- Closes the end of a shovel's shaft and leads it into the blade's socket.
- Datum: the tube's end face. The tube is a dished oval, 35.6 x 25.4 mm, with a bore of 32.2 x 22.2 mm, drawn to ±0.1 mm on each size, and a 5 mm hole 18 mm in, at one end of the long axis.
- Socket: bore 36.2 x 26.0 mm. Its flat stop must be met exactly 7 mm beyond the tube's end, so that a lock lines up.
- Inside the tube a 12 mm wide V spring points this way, its tip about 8.5 mm from the end. At 22 mm in, it spans about 18.5 mm.
- Levering puts 220 N m on the shaft at the socket's mouth, 81 mm from the tube's end, which tries to crush that end.
- Stabbing: 1,000 N on the nose.
- Snow kept out, water let out, -30 °C; 20,000 a year.

The plug has to prop the tube as well as close it: 220 N m over 81 mm means at least 2.7 kN near the tube's end. I mould it in PA6 with 30 % glass. A 3 mm floor spans the bore from 1 to 4 mm inside the end, and the skirt starts 0.04 mm a side oversize at the tube's end, so in a bore of nominal size it presses in there without slack. A bore 0.1 mm over size leaves 0.01 mm a side at the tube's end and 0.02 mm where the floor begins; the tube closes that elastically before the floor props it.

The nose is 7 mm long, as the stop requires. It starts flush with the tube and tapers by 1.8 mm a side, to find the socket's mouth. A pocket cores it out and leaves a rim to land on. The floor has a 3 mm drain.

Behind the floor the skirt runs on to 22 mm inside the tube, with a wall of about 1.6 mm, open in the middle for the spring. A slit tongue carries a 0.7 mm barb that snaps into the tube's hole. Two shallow notches cross the nose's ends.

CAD program (CadQuery, mm):

```python
"""End plug."""

import math
import cadquery as cq

SKIN = OVAL_L, OVAL_W, LOBE_X = 35.6, 25.4, 9.6
BORE = BORE_L, BORE_W, _ = 32.2, 22.2, 9  # of the outer tube, whose wall is 1.6 in the dishes, 1.7 at the ends and 2 in the corners
DISH, LOBE_Y = 2, 7
NOSE_L, NOSE_TAPER, POCKET_DEPTH, POCKET_RIM = 7, 1.8, 8, 3.6
NOTCH_W, NOTCH_L, NOTCH_DEPTH = 8, 3.5, 1.5
SKIRT_WALL = 1.6
DRAFT = 0.6
PLUG_SKIRT = 22
PLUG_BARB_AT = 18
PLUG_FLOOR, PLUG_TIGHT, PLUG_DRAIN = 3, 0.04, 3  # pressed in, the floor props the tube's end as that levers in the socket; tight a side
BARB_D = 4.7
BARB_H = 0.7
TONGUE_W = 7
TONGUE_L = 17
SLIT = 2


def sin(degrees):
    return math.sin(math.radians(degrees))


def cos(degrees):
    return math.cos(math.radians(degrees))


def tan(degrees):
    return math.tan(math.radians(degrees))


def oval(sizes, depth=0.0, z=0.0, dish=DISH):
    """The section at height z that lies depth inside an oval; a negative dish crowns the long sides."""
    length, width, lobe = sizes
    r, bulge = width / 2 - LOBE_Y - depth, (length - width) / 2 + LOBE_Y - lobe
    end = 2 * math.degrees(math.atan(bulge / LOBE_Y))
    side = 90 + 2 * math.degrees(math.atan(dish / lobe))
    a, b, c = [(lobe + r * cos(t), LOBE_Y + r * sin(t)) for t in (end, (end + side) / 2, side)]
    x, y = length / 2 - depth, LOBE_Y + r - dish
    return (
        cq.Workplane("XY", origin=(0, 0, z))
        .moveTo(a[0], -a[1])
        .threePointArc((x, 0), a)
        .threePointArc(b, c)
        .threePointArc((0, y), (-c[0], c[1]))
        .threePointArc((-b[0], b[1]), (-a[0], a[1]))
        .threePointArc((-x, 0), (-a[0], -a[1]))
        .threePointArc((-b[0], -b[1]), (-c[0], -c[1]))
        .threePointArc((0, -y), (c[0], -c[1]))
        .threePointArc((b[0], -b[1]), (a[0], -a[1]))
        .close()
    )


def loft(*sections):
    return cq.Workplane(obj=cq.Solid.makeLoft([section.val() for section in sections]))


def drafted(sizes, depth, at, start, end, draft=DRAFT):
    """An oval, depth inside those sizes at z = at, from start to end; it widens toward +z by the draft."""
    return loft(*[oval(sizes, depth - (z - at) * tan(draft), z) for z in (start, end)])


def skirt(length, barb_at, floor, play):
    """The plug's skirt, hanging from z = 0, the tube's end, with a barbed tongue toward +x"""
    bore = BORE_L / 2
    ramp = cq.Plane(
        origin=(bore + BARB_H, 0, BARB_D / 3 - barb_at),
        xDir=(0, 1, 0),
        normal=(cos(12), 0, -sin(12)),
    )
    barb = (
        cq.Workplane("YZ", origin=(bore - 1, 0, -barb_at))
        .circle(BARB_D / 2)
        .extrude(BARB_H + 1)
        .cut(cq.Workplane(ramp).rect(4 * BARB_D, 4 * BARB_D).extrude(BARB_D))
    )
    part = (
        drafted(BORE, play, 0, -length, 0)
        .union(barb)
        .cut(drafted(BORE, play + SKIRT_WALL, -length, -length, -floor, -DRAFT))
    )
    top = SLIT / 2 - TONGUE_L * tan(DRAFT)
    for side in (1, -1):
        slit = (
            cq.Workplane("YZ", origin=(0, side * (TONGUE_W + SLIT) / 2, -length))
            .polyline([(-SLIT / 2, 0), (SLIT / 2, 0), (top, TONGUE_L), (-top, TONGUE_L)])
            .close()
            .extrude(OVAL_L)
        )
        part = part.cut(slit)
    return part


floor = NOSE_L - POCKET_DEPTH
plug = (
    loft(oval(SKIN), oval(SKIN, NOSE_TAPER, NOSE_L))
    .union(skirt(PLUG_SKIRT, PLUG_BARB_AT, PLUG_FLOOR - floor, -PLUG_TIGHT))
    .cut(drafted(SKIN, POCKET_RIM, NOSE_L, floor, NOSE_L))
    .cut(cq.Workplane("XY", origin=(0, 0, -PLUG_SKIRT)).circle(PLUG_DRAIN / 2).extrude(PLUG_SKIRT + NOSE_L))
)
notch = cq.Sketch().rect(NOTCH_W, NOTCH_L).vertices().fillet(1).reset()
for side in (1, -1):
    plane = cq.Plane(
        origin=(side * (OVAL_L / 2 - NOSE_TAPER / 2 - NOTCH_DEPTH), 0, NOSE_L / 2),
        xDir=(0, 1, 0),
        normal=(side, 0, 0),
    )
    plug = plug.cut(cq.Workplane(plane).placeSketch(notch).extrude(2 * NOTCH_DEPTH, taper=-3))

result = plug
```
